A nylon strap bends each digit of a robot hand, and this last link is where it ends. The link turns on a pin 2.95 mm in diameter and 5.9 mm long, threaded M1.6 at both ends, which it must hold fast; the link before it is 5.6 mm wide and swings on the same pin. Measured from that pin, the other link's toes reach 6.2 mm forward and land about 4 mm to the palm side when the digit is straight. The strap, 3.5 x 0.4 mm, ends under a plastic block 5.7 mm wide that lies from 7.4 to 10.5 mm ahead, held by a 1.6 mm countersunk screw from the palm side at 8.4 mm. The block must not turn. The strap both pulls and pushes, with up to 83 N if the digit is blocked. Neighbouring digits pass 9.5 mm apart, with screw heads 1.3 mm high. Five to a hand and 500 hands make 2,500 a year, for use indoors.

A channel suits both ends of this link: its cheeks clamp the pin, and further on they keep the block from turning. It is folded from 0.8 mm aluminium 5052-H32, 6 mm wide inside, so the 5.7 mm block has 0.15 mm a side between the flat cheeks. Its foot stands on the strap, 0.4 mm above the floor, where the inside bends of 0.8 mm radius leave it only 0.04 mm a side.

The floor begins 4.8 mm ahead of the pivot, where the toes land along its edges, and runs on to 10.5 mm as the pad of the finger. One hole at 8.4 mm takes the screw through floor and strap into the block, so the strap can push as well as pull. The hole is countersunk from outside, which keeps the pad smooth to grip with.

One cheek is countersunk at the pivot as well. At 7.6 mm over the cheeks, 1.9 mm is left to the next digit, and a flush screw on this side leaves 0.6 mm beside a 1.3 mm head. The back of the cheeks slopes down toward the tip.

CAD program (CadQuery, mm):

```python
"""Fingertip. A screw comes up through its floor and the end of the strap into the block: the strap both pulls and pushes it."""

import cadquery as cq

LINK_SHEET = 0.8
WIDTH, EAR, HOLE, GAP = 7.6, 2.2, 1.7, 4.8  # over the cheeks, ear radius, pivot hole, pivot to the end of the floor
LINK_DEPTH = 5  # pivot to the outside of the floor
FLOOR, CHEEK_FOOT = LINK_DEPTH - LINK_SHEET, LINK_DEPTH - 2 * LINK_SHEET  # the inside of the floor, and where the bend of a cheek begins
TIP_L = 10.5
TIP_SLOPE = (4, 2)  # where the back begins to fall, and how deep it ends
SINK_D = 2.6
HEAD_SCREW_X = 8.4


def channel_section(length):
    """The closed section of a folded strip; the outline of the cheeks cuts the U from it."""
    return (
        cq.Workplane("XY", origin=(0, -FLOOR, 0))
        .box(length, 4 * FLOOR + 2 * LINK_SHEET, WIDTH)
        .edges("|X")
        .fillet(2 * LINK_SHEET)
        .faces("<X or >X")
        .shell(-LINK_SHEET)
    )


outline = (
    cq.Workplane("XY")
    .moveTo(0, -EAR)
    .lineTo(TIP_SLOPE[0], -EAR)
    .lineTo(TIP_L, TIP_SLOPE[1])
    .lineTo(TIP_L, LINK_DEPTH + 1)
    .lineTo(GAP, LINK_DEPTH + 1)
    .lineTo(GAP, CHEEK_FOOT)
    .lineTo(0, EAR)
    .threePointArc((-EAR, 0), (0, -EAR))
    .close()
    .moveTo(0, 0)
    .circle(HOLE / 2)
    .extrude(WIDTH, both=True)
)

tip = channel_section(4 * TIP_L).intersect(outline)

# The seat of a screw in the cheek of a wide link that faces the little finger
tip = (
    tip.copyWorkplane(cq.Workplane("YX", origin=(0, 0, -WIDTH / 2)))
    .pushPoints([(0, 0)])
    .cskHole(HOLE, SINK_D, 90, depth=LINK_SHEET)
)

# The seat of the screw in the pad of a fingertip
tip = (
    tip.copyWorkplane(cq.Workplane("ZX", origin=(HEAD_SCREW_X, LINK_DEPTH, 0)))
    .pushPoints([(0, 0)])
    .cskHole(HOLE, SINK_D, 90, depth=LINK_SHEET)
)

result = tip
```
